- Leads air from a grille in the side of a robot's chest to the cooling fan behind, so that the fan doesn't just stir warm air inside.
- Datum: the fan's axis on its outer face.
- Fan: 50 mm square, air passage 47 mm. Four M3 cap heads, 5.5 mm across, stand on this face at ±20 mm both ways.
- Chest cover: its curved inner face is about 7 mm away. It comes off regularly and mustn't rub.
- The cover's opening is 44 mm across, its centre 8 mm behind the fan's axis.
- No load, warm air, out of sight; 150 a year.

The gap is only about 7 mm, so the duct is a short ring glued to the fan. The screw heads limit its size: their inner edges are 25.5 mm from the axis, so a ring of 50 mm passes between them with 0.5 mm to spare. With a 2 mm wall the bore is 46 mm, almost the fan's own passage.

The outer end follows the curve of the cover and stays 0.8 mm off it, so the cover comes away freely and little air leaks in.

The cover's opening sits 8 mm further back, and a crescent up to 5 mm wide lies outside the ring. Some inside air can enter there, which I accept for a plain round part.

I sinter it in PA12 and leave it unpainted. The curved end needs no extra work, and there is no tool to pay for.

The model, in CadQuery:

```python
"""Right fan duct, drawn in its place on the robot: x to the robot's left, y to its back, z up from the floor.

The datum, the fan's axis on its outer face, is at (-127, -20, 1202); the duct stands out from there toward -x.
"""

import math
import cadquery as cq

WALL = 2.5
TORSO_ROWS = [
    (912, -44, 44, -74, 30, 3, 3),
    (940, -70, 70, -90, 60, 3, 3),
    (1000, -108, 108, -102, 84, 2.7, 3.3),
    (1060, -126, 126, -113, 92, 2.7, 3.6),
    (1150, -135, 135, -123, 99, 2.9, 3.6),
    (1250, -138, 138, -125, 101, 3.1, 3.6),
    (1330, -140, 140, -121, 97, 3.3, 3.4),
    (1375, -138, 138, -112, 88, 3.3, 3.3),
    (1402, -128, 128, -92, 68, 3.3, 3.2),
    (1420, -103, 103, -64, 40, 3, 3),
]
FRAME_X = 101
SIDE_T = 6
FAN, FAN_T, FAN_Y, FAN_Z = 50, 20, -20, 1202


def section(z, x0, x1, y0, y1, front, back, draft=0, count=28):
    """The closed outline at height z. Fullness: 2 an ellipse, 3 full, 6 nearly square."""
    points, middle = [], (y0 + y1) / 2
    for k in range(count):
        angle = math.radians(90 + (k + 1.5) * 360 / count)
        c, s = math.cos(angle), math.sin(angle)
        n, reach = (front, middle - y0) if s < 0 else (back, y1 - middle)
        r = (abs(c) ** n + abs(s) ** n) ** (-1 / n)
        x = (x0 + x1 + (x1 - x0) * r * c * (1 - draft * abs(r * s))) / 2
        points.append(cq.Vector(x, middle + reach * r * s, z))
    edge = cq.Edge.makeSpline(points, periodic=True, parameters=list(range(count + 1)))
    return cq.Wire.assembleEdges([edge])


def even(rows, step):
    """Rows at even steps, on curves that pass through the given ones and never overshoot them."""
    steps = [
        math.hypot(b[0] - a[0], max(abs(v - u) for u, v in zip(a[1:5], b[1:5])))
        for a, b in zip(rows, rows[1:])
    ]
    rates = [[(v - u) / h for u, v in zip(a, b)] for a, b, h in zip(rows, rows[1:], steps)]
    slopes = [
        rates[0],
        *([2 * p * q / (p + q) if p * q > 0 else 0 for p, q in zip(a, b)] for a, b in zip(rates, rates[1:])),
        rates[-1],
    ]
    run, out = [0], []
    for h in steps:
        run.append(run[-1] + h)
    count = min(max(round(run[-1] / step), 12), 36)
    for i in range(count):
        s = i * run[-1] / (count - 1)
        k = sum(start <= s for start in run[:-1]) - 1
        t, h = (s - run[k]) / steps[k], steps[k]
        out.append([
            (1 + 2 * t) * (1 - t) ** 2 * a
            + t * (1 - t) ** 2 * h * p
            + t * t * (3 - 2 * t) * b
            + t * t * (t - 1) * h * q
            for a, b, p, q in zip(rows[k], rows[k + 1], slopes[k], slopes[k + 1])
        ])
    return out


def torso_body(wall, draft=0.035, step=16):
    """The solid that lies wall under the outer face; a room runs past an open end."""
    rows, last = [], len(TORSO_ROWS) - 1
    for k, r in enumerate(TORSO_ROWS):
        a, b = TORSO_ROWS[max(k - 1, 0)], TORSO_ROWS[min(k + 1, last)]
        z = r[0] + (-wall / 10 if k == 0 else wall / 10 if k == last else 0)
        sides = [
            r[i] + wall * math.hypot(1, (b[i] - a[i]) / (b[0] - a[0])) * (1 if i % 2 else -1)
            for i in range(1, 5)
        ]
        rows.append((z, *sides, *r[5:]))
    return cq.Solid.makeLoft([section(*row, draft) for row in even(rows, step)])


def make_left_fan_duct():
    """Makes the fan draw through the vent; the air leaves at neck and hips."""
    x = FRAME_X + SIDE_T + FAN_T
    return (
        cq.Workplane("YZ", origin=(x, FAN_Y, FAN_Z))
        .circle(FAN / 2)
        .circle((FAN - 4) / 2)
        .extrude(150 - x)
        .intersect(cq.Workplane(obj=torso_body(WALL + 0.8)))
    )


result = make_left_fan_duct().mirror("YZ")
```
